Between the two heating zones of a split tube furnace, each half needs a screen that stops heat passing from zone to zone beside the tube, so that a melt freezes within a short height; 60 are needed a year. From the tube's axis and the parting plane, the quartz tube is 80 mm across and must not be touched as the furnace travels along it; the steel liner's bore is 250 mm, with 1 mm retaining plates 4 to 5 mm behind the plane from 117.5 mm outward; and four upright 3 mm ceramic rods, which keep the heating coils in place, pass on a 120.5 mm circle at 22.5, 67.5, 112.5 and 157.5°. The heater blocks above and below have a 124 mm bore and may stand up to 15 mm apart, the upper one rests on this part, and both zones run at up to 1,200 °C.

The screen must insulate at 1,200 °C and carry a light block, which ceramic fibre board of the 1,400 °C grade does; the common 1,260 °C grade stands only about 1,100 °C in steady use. It is cut dry from 10 mm board, so neither face needs milling. The dust can cause cancer when breathed in, so it is cut under extraction and with an FFP3 mask.

- **Bore, 86 mm:** 3 mm clear of the tube. The open ring beside the tube shrinks from π/4 x (124² - 80²) = 7,050 mm² to π/4 x (86² - 80²) = 780 mm², about a ninth.
- **Thickness, 10 mm:** the zones stay close together, so the temperature changes over a short height.
- **Parting face:** it stops 0.25 mm short of the plane. The halves close to a 0.5 mm slit without crushing each other.
- **Rebates:** beyond 115.5 mm from the axis the edge steps back to 5 mm, behind the liner's plates. These hold the board in, while its nose stands in front and closes the joint.
- **Rod holes:** 3.1 mm, right through, so the baffle steadies the rods at mid-length.

CAD program (FreeCAD, mm):

```python
"""Baffle."""

import math
import FreeCAD as App
import Part
from FreeCAD import Vector

UP, DOWN = Vector(0, 0, 1), Vector(0, 0, -1)
GAP = 0.5
PARTING_Y = 5
FIBRE_R = 125
THROAT_R = 43
BAFFLE_H = 10
REBATE_X = 115.5
KEEPER_FIT = 3.1
KEEPER_PCD = 120.5
KEEPER_DEEP = 10
KEEPER_ANGLES = [22.5 + 45 * k for k in range(4)]


def polar(r, angle, z=0):
    return Vector(r * math.cos(math.radians(angle)), r * math.sin(math.radians(angle)), z)


def bolt_circle(d, z, angles):
    return [polar(d / 2, angle, z) for angle in angles]


def drill(shape, d, points, way, depth):
    return shape.cut([Part.makeCylinder(d / 2, depth, p, way) for p in points])


def outline(points):
    """A face through corners (u, v)."""
    corners = [Vector(u, v, 0) for u, v in points]
    return Part.Face(Part.makePolygon(corners + corners[:1]))


def fibre_half(bore_r, high):
    """Half a ring of fibre, with rebates for the parting plates."""
    ring = Part.makeCylinder(FIBRE_R, high).cut(Part.makeCylinder(bore_r, high))
    edge = [(REBATE_X, GAP / 2), (REBATE_X, PARTING_Y), (FIBRE_R + 1, PARTING_Y), (FIBRE_R + 1, FIBRE_R + 1)]
    half = outline(edge + [(-x, y) for x, y in edge[::-1]]).extrude(UP * high)
    return ring.common(half)


def keeper_holes(shape, z):
    return drill(shape, KEEPER_FIT, bolt_circle(KEEPER_PCD, z, KEEPER_ANGLES), DOWN, KEEPER_DEEP)


baffle = fibre_half(THROAT_R, BAFFLE_H)
baffle = keeper_holes(baffle, BAFFLE_H)

result = baffle.removeSplitter()
Part.show(result)
```
